Main disc of a manual tool changer's robot side. Heights from its underside; R is radius in mm; angles from the module flat.

Above: 22 mm pilot, 2 high; 4 mm dowel, R35, 198°; M5 screws from below, R35, 50/180/310°.

Below: a steel plate turning 0.15 under it; the hub's 47.9 mm journal, 3.5 deep, dowel 4 at R15, 180°; eight 5.8 mm air spigots with 1.2 mm rings on 4.1 mm grooves, to 7.2, R17, ±30/70/110/150°; four 5.8 mm bolts right through, R20.5, 10/90/190/270°, which hang the hub on 16 mm disc springs on the disc's top, up to 152 N each, and on 8 mm steps that land there when the springs give; three seat rings 12.98 × 3.6, mouths at 6.6, R35, 0/120/240°, entered by 12.7 mm studs, 1,100 N up each; stop pin 4, R35, 164°; 6 mm ball plunger, R32, −80°.

Rim: G1/8 at ±30/65/95/150°, 10 bar; module M3, 16 × 6; latch at −80°, M3 at 9.85, dowel 3 at 2.85.

Room 100 × 16. 500 yearly.

The ports decide the height: a G1/8 thread is 9.7 mm across, and 14 mm leaves 2.1 mm above and below it. The disc is 90 mm across, with a flat for each port, the module and the latch.

It is 6061, turned, then milled from both faces; an indexing jig guides the port drills. From each port a 3.5 mm drilling climbs to a riser over its spigot. Half of them also slant sideways, since those ports and spigots stand at different angles. The risers are 6.0 mm, which squeezes the 1.2 mm cord by a fifth, with a 60 degree mouth to lead it in.

Each seat ring backs onto a shoulder left by a 10 mm sump. About 42 mm² of it bears, so 1,100 N gives 26 MPa, easy for this alloy. The 13.2 mm bore below only leads the stud in. The M5 heads are sunk 5.5 mm, clear of whatever turns underneath.

CAD program (FreeCAD, mm):

```python
"""Robot body."""

import FreeCAD as App
import Part
from FreeCAD import Vector
from math import cos, radians, sin, tan

PRESS = 0.02
EDGE, FINE_EDGE = 0.3, 0.2
LEAD_IN = 0.5
POINT = 140  # carbide drills
JIG_POINT = 118  # HSS drills
PITCH = {2.5: 0.45, 3: 0.5, 4: 0.7, 5: 0.8, 6: 1}
CLEAR = {3: 3.4, 5: 5.5, 6: 6.6}
DOWEL_D = 4
DOWEL_DEPTH = 5
DOWEL_DRILLED = 6
SPARE = 0.5  # extra depth behind the latch dowel
REAM_STOCK = 0.2
BODY_D, BODY_H = 90, 14
FACET_R = 44.3
PORT_ANGLES = (30, 65, 95, 150, -150, -95, -65, -30)
PORT_D = 9.728
PORT_DRILL = 8.8
PORT_THREAD, PORT_DEPTH = 7, 8.4  # for fittings with a 5.5 stud
FLAT_R = 43.5
MODULE_SCREW, MODULE_SPAN, MODULE_RISE = 3, 16, 6
MODULE_THREAD, MODULE_DEPTH = 4.5, 5.5
CENTRE_BORE = 18
PLUG_R = 17
PLUG_ANGLES = (30, 70, 110, 150, -150, -110, -70, -30)
ROOT_D = 6
PLATE_T = 4
STUD_R = 35
STUD_ANGLES = (0, 120, 240)
STOP_ANGLE = 164
JOURNAL_D = 48
END_PLAY = 0.15
DETENT_R, DETENT_ANGLE = 32, -80
PLUNGER_D = 6
PLUNGER_RIM = 1
PLUNGER_BORE_DEPTH, PLUNGER_DRILLED, PLUNGER_RIM_BORE = 7.5, 8.5, 6.7
HUB_DOWEL_R, HUB_DOWEL_ANGLE = 15, 180
HUB_PILOT = 3.5  # the journal runs on into the robot body, and slides there
DRAW = 0.15  # how far locking draws the hub down from its rest; body, seat, stud, plate, washer and hub together move it by 0.08 at most
PULL_R, PULL_ANGLES = 20.5, (10, 90, 190, 270)
PULL_HOLE = 6.1
STUD_BORE = 13.2  # greased; it only leads a stud to its seat
SEAT_D, SEAT_H = 13, 3.6  # the three seats are bonded in together, on a jig with three cones
SEAT_AT = 0.9  # where its mouth stands on the stud's nose
SUMP_D, SUMP_DEPTH = 10, 1.2  # behind a seat, for dirt and for a puller
BODY_SCREW = 5
BODY_SCREW_BORE = 9
BODY_SCREW_SUNK = 5.5
BODY_SCREW_ANGLES = (50, 180, 310)
RISER_DEPTH, RISER_DRILLED, RISER_MOUTH_D, RISER_MOUTH_ANGLE = 4.2, 7.6, 6.8, 60
ROBOT_WAY_D, ROBOT_WAY_Z = 3.5, (8, 9.4)  # height in the port and at the riser
ROBOT_WAY_SIDE = (0, 0, 1, 0, 0, -1, 0, 0)  # two pass beside spring bolts
STOP_PIN_DEPTH, STOP_PIN_DRILLED = 6.5, 7.5
TOP_PILOT_D, TOP_PILOT_DEPTH = 22, 2.5
TOP_DOWEL_ANGLE = 198
LATCH_SEAT_R = 44.8
LATCH_ANGLE = -80
LATCH_SCREW = 3
LATCH_SCREW_Z = 14
LATCH_THREAD, LATCH_DRILLED = 6, 7
LATCH_PIN_D = 3
LATCH_PIN_Z = 7
LATCH_PIN_DRILLED = 6
HEAD_H = 10
HEAD_CONE = 4
SEAT_MOUTH = HEAD_H - HEAD_CONE + SEAT_AT - END_PLAY - DRAW  # above the robot body's underside
UP = Vector(0, 0, 1)


def polar(r, angle):
    return r * cos(radians(angle)), r * sin(radians(angle))


def from_above(r, angles, z):
    """Mouths of holes on a circle, in a face that looks up."""
    return [App.Placement(Vector(*polar(r, a), z), App.Rotation()) for a in angles]


def from_below(r, angles, z):
    return [App.Placement(Vector(*polar(r, a), z), App.Rotation(Vector(1, 0, 0), 180)) for a in angles]


def facing(r, angle, z, side=0):
    """The mouth of a hole in an upright face at radius r."""
    out, across = Vector(*polar(1, angle), 0), Vector(*polar(1, angle + 90), 0)
    return App.Placement(out * r + across * side + Vector(0, 0, z), App.Rotation(UP, out))


def cut_at(body, mouths, tool):
    return body.cut([tool.transformed(m.toMatrix()) for m in mouths])


def hole(body, mouths, d, depth, point=None, mouth=0):
    """Cuts a hole at each of the mouths, with a drill's point and a chamfered mouth if asked for."""
    body = cut_at(body, mouths, Part.makeCylinder(d / 2, depth, Vector(0, 0, -depth)))
    if point:
        h = d / 2 / tan(radians(point / 2))
        body = cut_at(body, mouths, Part.makeCone(0, d / 2, h, Vector(0, 0, -depth - h)))
    if mouth:
        body = cut_at(body, mouths, Part.makeCone(d / 2, d / 2 + mouth, mouth, Vector(0, 0, -mouth)))
    return body


def tapped(body, mouths, d, depth, drilled, point=POINT):
    body = hole(body, mouths, d - PITCH[d], drilled, point)
    return hole(body, mouths, d, depth)


def reamed(body, mouths, d, depth, drilled):
    body = hole(body, mouths, round(d) - REAM_STOCK, drilled, POINT)
    return hole(body, mouths, d, depth, mouth=EDGE)


def seal_lead_in(body, mouths, d, mouth_d, angle):
    """The cone that leads an O-ring into a bore; angle is the whole cone's."""
    h = (mouth_d - d) / 2 / tan(radians(angle / 2))
    return cut_at(body, mouths, Part.makeCone(d / 2, mouth_d / 2, h, Vector(0, 0, -h)))


def body_flats():
    """(radius, angle) of each flat on a body's rim."""
    return [(FLAT_R, 0), *[(FACET_R, a) for a in PORT_ANGLES], (LATCH_SEAT_R, LATCH_ANGLE)]


def body_blank():
    blank = Part.makeCylinder(BODY_D / 2, BODY_H)
    for r, angle in body_flats():
        box = Part.makeBox(BODY_D, BODY_D, BODY_H, Vector(r, -BODY_D / 2, 0))
        blank = blank.cut(box.rotated(Vector(0, 0, 0), UP, angle))
    return blank.removeSplitter()


def port_mouths():
    return [facing(FACET_R, a, BODY_H / 2) for a in PORT_ANGLES]


def module_mouths():
    return [facing(FLAT_R, 0, (BODY_H + j * MODULE_RISE) / 2, i * MODULE_SPAN / 2) for i in (-1, 1) for j in (-1, 1)]


def airway(port, plug, sides, heights):
    """Mouth and length of the drilling from a port to its plug; sides and heights hold in the port and at the plug."""
    middle = facing(FACET_R - PORT_DEPTH / 2, port, heights[0], sides[0]).Base
    end = facing(PLUG_R * cos(radians(plug - port)), port, heights[1], sides[1]).Base
    out = (middle - end).normalize()
    mouth = middle + out * (PORT_DEPTH / 2)
    return App.Placement(mouth, App.Rotation(UP, out)), (mouth - end).Length


def robot_airways():
    return [airway(a, b, (s, s + PLUG_R * sin(radians(b - a))), ROBOT_WAY_Z) for a, b, s in zip(PORT_ANGLES, PLUG_ANGLES, ROBOT_WAY_SIDE)]


def rim_holes(body, airways, way_d):
    """Air ports with their drillings, and the module's four threads."""
    body = hole(body, port_mouths(), PORT_DRILL, PORT_DEPTH, JIG_POINT)
    body = hole(body, port_mouths(), PORT_D, PORT_THREAD)
    for mouth, length in airways:
        body = hole(body, [mouth], way_d, length, JIG_POINT)
    return tapped(body, module_mouths(), MODULE_SCREW, MODULE_THREAD, MODULE_DEPTH, JIG_POINT)


def latch_mouth(z):
    """A hole in the latch's seat on the robot body; z counts from the plate's underside."""
    return facing(LATCH_SEAT_R, LATCH_ANGLE, z - PLATE_T - END_PLAY)


body = body_blank()
rims = [e for e in body.Edges if abs(e.CenterOfMass.z - BODY_H / 2) > BODY_H / 4]
body = body.makeChamfer(EDGE, rims)

centre = from_above(0, [0], BODY_H)
body = hole(body, centre, CENTRE_BORE, BODY_H)
body = hole(body, centre, TOP_PILOT_D, TOP_PILOT_DEPTH, mouth=LEAD_IN)
body = hole(body, from_below(0, [0], 0), JOURNAL_D, HUB_PILOT, mouth=LEAD_IN)

studs = from_below(STUD_R, STUD_ANGLES, 0)
body = hole(body, studs, STUD_BORE, SEAT_MOUTH, mouth=LEAD_IN)
body = hole(body, studs, SEAT_D, SEAT_MOUTH + SEAT_H)
body = hole(body, studs, SUMP_D, SEAT_MOUTH + SEAT_H + SUMP_DEPTH)

risers = from_below(PLUG_R, PLUG_ANGLES, HUB_PILOT)
body = hole(body, risers, ROOT_D - REAM_STOCK, RISER_DRILLED, POINT)
body = hole(body, risers, ROOT_D, RISER_DEPTH)
body = seal_lead_in(body, risers, ROOT_D, RISER_MOUTH_D, RISER_MOUTH_ANGLE)

screws = from_below(STUD_R, BODY_SCREW_ANGLES, 0)
body = hole(body, screws, CLEAR[BODY_SCREW], BODY_H)
body = hole(body, screws, BODY_SCREW_BORE, BODY_SCREW_SUNK)

body = hole(body, from_above(PULL_R, PULL_ANGLES, BODY_H), PULL_HOLE, BODY_H, mouth=FINE_EDGE)
body = reamed(body, from_below(STUD_R, [STOP_ANGLE], 0), DOWEL_D - PRESS, STOP_PIN_DEPTH, STOP_PIN_DRILLED)
body = reamed(body, from_below(HUB_DOWEL_R, [HUB_DOWEL_ANGLE], HUB_PILOT), DOWEL_D - PRESS, DOWEL_DEPTH, DOWEL_DRILLED)
body = reamed(body, from_above(STUD_R, [TOP_DOWEL_ANGLE], BODY_H), DOWEL_D - PRESS, DOWEL_DEPTH, DOWEL_DRILLED)

detent = from_below(DETENT_R, [DETENT_ANGLE], 0)
body = reamed(body, detent, PLUNGER_D - PRESS, PLUNGER_BORE_DEPTH, PLUNGER_DRILLED)
body = hole(body, detent, PLUNGER_RIM_BORE, PLUNGER_RIM)

body = rim_holes(body, robot_airways(), ROBOT_WAY_D)
body = tapped(body, [latch_mouth(LATCH_SCREW_Z)], LATCH_SCREW, LATCH_THREAD, LATCH_DRILLED, JIG_POINT)
body = hole(body, [latch_mouth(LATCH_PIN_Z)], LATCH_PIN_D - PRESS, LATCH_PIN_DRILLED + SPARE, JIG_POINT, mouth=EDGE)

result = body.removeSplitter()
Part.show(result)
```
